One of these closes each end of a drone's spray lance, 800 a year in all. It joins three things; take the end of the lance's outer tube as zero.

The outer tube is carbon, 22 mm outside and 19 inside, and must be held centred and clamped endwise. Inside it runs the pressure pipe, 12 mm outside and 7 inside, threaded M12 × 1 over 16 mm, which ends 16 mm in. Outside, the customer screws on nozzle couplings and hose swivels with G1/4 female threads, 12 mm deep, over a bonded seal 20.6 mm across and 2 thick. They do this with spanners, often, so the joint to the pipe must not turn with them.

Working pressure is 100 bar, proof 200 bar, and the jet pushes back with up to 50 N. Water and cleaning agents.

All its faces lie round one axis and it needs spanner flats, so I turn it from 22 mm hexagon bar, in 316 for the cleaning agents. A 13 mm length of hexagon is left for the spanner, and its end face is just wide enough for the 20.6 mm seal.

A spigot, 18.8 mm in diameter and 30 long, centres the carbon tube, and the shoulder behind it presses on the tube's end as the piece is screwed onto the pipe. The M12 × 1 thread starts at the spigot's inner end and is 16 deep, so the pipe enters by 14 mm. Thread sealant makes that joint tight and keeps it from turning; the hexagon takes the customer's spanner.

The waterway is 7 mm. The thinnest wall is 2 mm, at the 11 mm relief behind the G1/4 thread: 47 MPa at 200 bar.

The model, in CadQuery:

```python
"""Lance end. It screws on the pipe, with anaerobic thread sealant, and clamps the carbon tube; z = 0 is the tube's end."""

from math import cos, radians, tan
import cadquery as cq

LANCE_BORE = 19
PIPE_D = 12
PIPE_WALL = 2.5
END_AF = 22
END_SPIGOT = 30
END_NECK = 14
END_HEX = 13
G14_D = 13.157
G14_L = 12


def slope(angle):
    return tan(radians(angle))


def hole(d, z, depth):
    return cq.Workplane("XY", origin=(0, 0, z)).circle(d / 2).extrude(depth)


def drilled(d, z, depth):
    """A blind hole that ends in the drill's point."""
    return turned([(0, z), (d / 2, z), (d / 2, z + depth), (0, z + depth + d / 2 / slope(59))])


def turned(points):
    """A profile of (radius, z), revolved about z."""
    return cq.Workplane("XZ").polyline(points).close().revolve(360, (0, 0, 0), (0, 1, 0))


END_THREAD, END_DRILL, END_RELIEF = 16, 20, (11, 2.5)
END_SHOULDER = END_NECK + END_HEX

spigot, relief, tip = LANCE_BORE / 2 - 0.1, END_SHOULDER + END_RELIEF[1], END_SHOULDER + G14_L

body = turned([(0, -END_SPIGOT), (spigot - 0.5, -END_SPIGOT), (spigot, 0.5 - END_SPIGOT), (spigot, 0), (END_AF / 2 - 0.2, 0), (END_AF / 2 - 0.2, END_NECK), (0, END_NECK)])
hexagon = cq.Workplane("XY", origin=(0, 0, END_NECK)).polygon(6, END_AF / cos(radians(30))).extrude(END_HEX)
nipple = turned([(0, END_SHOULDER), (END_RELIEF[0] / 2, END_SHOULDER), (END_RELIEF[0] / 2, relief), (G14_D / 2, relief), (G14_D / 2, tip - 1), (G14_D / 2 - 1, tip), (0, tip)])

result = (
    body.union(hexagon)
    .union(nipple)
    .cut(hole(PIPE_D - 2 * PIPE_WALL, -END_SPIGOT, END_SPIGOT + tip))
    .cut(drilled(PIPE_D - 1, -END_SPIGOT, END_DRILL))
    .cut(hole(PIPE_D, -END_SPIGOT, END_THREAD))
)
```
